Turn a lying motor's drive upright for a drone rotor. Heights are from the pod's underside, on the rotor axis.

The motor's axis crosses at 6.2 mm. Its PA6 pinion has 8 teeth, module 0.4, 20° pressure angle, profile shift 0.45, tip 4.2 mm and root 2.56 mm across. It covers radii 5.1 to 8.1 mm. The ratio is 4.5 to 1.

Your gear grips a knurled 1.5 mm steel shaft. The shaft runs in bronze bushes with 4 mm flanges, one facing up at 2.2 mm and one facing down at 11.05 mm. The rotor pulls the shaft up with 0.45 N, and the gear must pass that to the upper bush. When the teeth push the gear down, the rotor's hub, pressed on the shaft above that bush, stops it after 0.08 mm. Torque reaches 4.5 mN m at 8,800 rpm, and briefly 19 mN m if a blade is blocked.

Keep within an 8.2 mm radius, where the cover's screw bosses begin. No oil is added in service. Quantity: 800,000 a year.

Acetal slides well on both bronze and nylon, so one moulding serves as gear and thrust bearing.

The ratio asks for 36 teeth. Their band is short, from 6.9 to 7.8 mm radius, because a crown tooth's form changes along its length. At 6.9 mm the pinion rolls at 1.53 mm, just outside its 1.50 mm base circle; much further in, the flanks could not mesh properly. Outward the tips narrow, from 0.25 to 0.17 mm. I allow 0.14 mm of backlash and the same at the tips for moulding scatter.

The teeth stand on a rim joined by a 0.8 mm web to a 3.6 mm hub. The web lies 0.25 mm under the pinion. The hub runs up to 11.05 mm to meet the upper bush, and stops 0.4 mm above the lower one. Its length also gives the press fit grip: the bore is 0.05 mm under the shaft. The hold at 19 mN m is to be tested.

The model, in CadQuery:

```python
"""Crown gear."""

import math
import cadquery as cq

MOTOR_AXIS = 6.2
MODULE, PINION_TEETH, CROWN_TEETH, SHIFT, BACKLASH, TIP_GAP = 0.4, 8, 36, 0.45, 0.14, 0.14
PINION_TIP = 2.1
PINION_ROOT = 1.28
SHAFT = 1.5
PRESS = 0.05
UPPER_BUSH = 11.05
LOWER_BUSH = 2.2
CROWN_IN, CROWN_OUT, CROWN_BASE = 6.9, 7.85, 3.05
GEAR_HUB = (3.6, LOWER_BUSH + 0.4, UPPER_BUSH)  # thrust lifts it against the upper bush


def tan(degrees):
    return math.tan(math.radians(degrees))


def pinion_flank(radius):
    """Half the angle of a pinion tooth at that radius, and the pressure angle there."""
    pitch = MODULE * PINION_TEETH / 2
    pressure = math.acos(min(pitch * math.cos(math.radians(20)) / radius, 1))
    return MODULE * (math.pi / 2 + 2 * SHIFT * tan(20)) / (2 * pitch) + tan(20) - math.radians(20) - math.tan(pressure) + pressure, pressure


def crown_tooth(radius):
    """The section of a crown tooth at that radius: the rack that rolls on the pinion there."""
    rolling = radius * PINION_TEETH / CROWN_TEETH
    half, pressure = pinion_flank(rolling)
    width = lambda depth: math.pi * radius / CROWN_TEETH - half * rolling - BACKLASH / 2 + (depth - rolling) * math.tan(pressure)
    tip, root = PINION_ROOT + TIP_GAP, PINION_TIP + TIP_GAP
    points = [(s * width(depth), MOTOR_AXIS - depth) for s, depth in ((-1, root), (1, root), (1, tip), (-1, tip))]
    return cq.Workplane("YZ", origin=(radius, 0, 0)).polyline(points).close().val()


hub, low, high = GEAR_HUB
rim, web, bore = MOTOR_AXIS - PINION_TIP - TIP_GAP, CROWN_BASE + 0.8, (SHAFT - PRESS) / 2
tooth = cq.Solid.makeLoft([crown_tooth(CROWN_IN), crown_tooth(CROWN_OUT - 0.05)], True)
teeth = (
    cq.Workplane("XY")
    .polarArray(0, 180 / CROWN_TEETH, 360, CROWN_TEETH)
    .eachpoint(lambda loc: tooth.moved(loc))
)
gear = (
    cq.Workplane("XZ")
    .polyline([(bore + 0.2, low), (hub / 2, low), (hub / 2, CROWN_BASE), (CROWN_OUT, CROWN_BASE), (CROWN_OUT, rim), (CROWN_IN - 0.1, rim), (CROWN_IN - 0.4, web),
               (hub / 2, web), (hub / 2 - 0.1, high), (bore + 0.2, high), (bore, high - 0.3), (bore, low + 0.3)])
    .close()
    .revolve(360, (0, 0, 0), (0, 1, 0))
    .union(teeth)
)

result = gear
```
